A long pull link moves the three poles of a circuit breaker in step. It consists of two steel flats, 5 mm thick and 24 mm high, side by side. At each pole a pin of 11.96 mm passes through reamed 12 mm eyes in both flats and on into the crank's cheeks.

We need the piece that keeps the flats apart at these pins. Their inner faces must stand 16 mm apart, 8 mm either side of the link's middle plane. The crank's cheeks begin 13.5 mm from that plane, only 0.5 mm outside the flats. At the link's end a coupler 15 mm thick has to swing between the same flats.

The flats carry the pull themselves, so the piece sees only light side forces. The pin is pushed through it blind, from the side, during assembly. The air is indoor air with some condensation. Three go into each breaker, 3,000 a year.

A plain sleeve on the pin is enough here, since the pull stays in the flats. Its one important size is the length of 16 mm. If it were longer, the flats would use up their 0.5 mm beside the cheeks; if shorter, they would close on the 15 mm coupler.

The bore is 12.2 mm, 0.24 mm over the pin. The reamed eyes locate the pin, so the sleeve need not, and a drilled hole will do. Chamfers of 0.3 mm at both mouths help the pin through.

The outside is 18 mm. That gives a wall of 2.9 mm, of which 2.3 mm bears on the flats between the chamfers of bore and rim, and stays 3 mm inside their edges. It is also a size of bright bar, so the outside needs no turning: the piece is drilled, chamfered and parted off. Free-cutting steel suits that work and the light load. Zinc protects it from condensation.

The model, in build123d:

```python
"""Link spacer. One end lies on z = 0; the link's middle plane is at z = 8."""

from build123d import *

EDGE = 0.5
PIN_D = 12
SLOT_D = PIN_D + 0.2
LINK_Y = 8
CUT = Mode.SUBTRACT


def rounds(*steps, at=(0, 0), mode=Mode.ADD):
    """Diameters along z: (d, from, to)."""
    for d, z0, z1 in steps:
        with Locations((Vector(at).X, Vector(at).Y, (z0 + z1) / 2)):
            Cylinder(d / 2, abs(z1 - z0), mode=mode)


def lead_in(part, size, ends=(0, -1)):
    """Chamfers the outer rim at the ends of a turned piece."""
    levels = part.edges().filter_by(GeomType.CIRCLE).group_by(Axis.Z)
    chamfer([levels[k].sort_by(SortBy.RADIUS)[-1] for k in ends], size)


def rims(part, *circles):
    """The round edges (d, z) of a turned piece."""
    return [e for e in part.edges().filter_by(GeomType.CIRCLE) for d, z in circles if abs(2 * e.radius - d) < 0.15 and (e.arc_center - Vector(0, 0, z)).length < 0.01]


def bored(part, d, z0, z1, size=EDGE):
    """A bore along z with a lead-in at each mouth."""
    rounds((d, z0, z1), mode=CUT)
    chamfer(rims(part, (d, z0), (d, z1)), size)


outer = 18
bore = SLOT_D
length = 2 * LINK_Y
edge = 0.3

with BuildPart() as sleeve:
    rounds((outer, 0, length))
    lead_in(sleeve, edge)
    bored(sleeve, bore, 0, length, edge)

result = sleeve.part
```
